- Connects a welding hose to a regulator outlet; one design must take 6 mm or 9 mm bore hose.
- Outlet: EN 560 inner cone, 37° included, 12.5 mm at its mouth (the datum) and 8 mm at its bottom.
- A G3/8 union nut holds it. The nut slides on from the hose end before the hose does. Its end wall is 2 mm thick with a 12.3 mm hole, and its thread bore is 15 mm.
- It must seal even if the hose hangs at a slant, and come apart by spanner.
- Flow up to 32 L/min; pull on the hose up to 150 N.
- 20,000 a year.

A ball on a cone seals at any small angle, so the nose is part of a 12.5 mm sphere. It touches the cone on a line 11.9 mm across, about 1 mm inside the mouth.

Behind it a 14.3 mm collar passes the nut's thread but not its 12.3 mm hole. The 12 mm shank and everything beyond it slide through that hole.

Both hose sizes fit in a row. The end has ridges of 7.5 mm for 6 mm hose, and further in are ridges of 11 mm for 9 mm hose, so either hose stretches by 22 to 25%. The ridges rise gently in the direction the hose is pushed and fall back more steeply, to resist the pull; whether they hold 150 N is to be tested.

It is turned from C360 brass bar, 51 mm long. The 4.8 mm bore is drilled from both ends and leaves 1.1 mm of wall in the hollows between the small ridges. At 32 L/min gas leaves at about 29 m/s.

The model, in CadQuery:

```python
"""Hose nipple. Ball nose for the EN 560 cone; barbs for 9 and 6 mm hose.

z = 0 is the flat tip, which sits 3.8 mm inside the cone's mouth; z runs toward the hose.
"""

import math

import cadquery as cq

NOSE_D, NOSE_L, NIPPLE_COLLAR_D, NIPPLE_COLLAR, NIPPLE_SHANK_D, NIPPLE_BORE = 12.5, 4.8, 14.3, (6.3, 8.5), 12, 4.8
BARBS = [(NIPPLE_SHANK_D, 12.5), (11.3, 13), (10.4, 17.5), (11, 20), (10.4, 25), (11, 28),
         (7.5, 32.5), (7, 38), (7.5, 40.5), (7, 46), (7.5, 48.5), (5.6, 51)]  # diameter, height
CHAMFER = 0.4

nose_r, collar_r = NOSE_D / 2, NIPPLE_COLLAR_D / 2
z0, z1 = NIPPLE_COLLAR
tip_angle = math.asin(NOSE_L / nose_r)  # from the ball's equator down to the flat tip

result = (
    cq.Workplane("XZ")
    .moveTo(NIPPLE_BORE / 2, 0)
    .lineTo(nose_r * math.cos(tip_angle), 0)
    .threePointArc(
        (nose_r * math.cos(tip_angle / 2), NOSE_L - nose_r * math.sin(tip_angle / 2)),
        (nose_r, NOSE_L),
    )
    .lineTo(nose_r, z0)
    # collar
    .lineTo(collar_r - CHAMFER, z0)
    .lineTo(collar_r, z0 + CHAMFER)
    .lineTo(collar_r, z1 - CHAMFER)
    .lineTo(collar_r - CHAMFER, z1)
    .lineTo(NIPPLE_SHANK_D / 2, z1)
    # shank and barbs
    .polyline([(d / 2, z) for d, z in BARBS], includeCurrent=True)
    .lineTo(NIPPLE_BORE / 2, BARBS[-1][1])
    .close()
    .revolve(360, (0, 0), (0, 1))
)
```
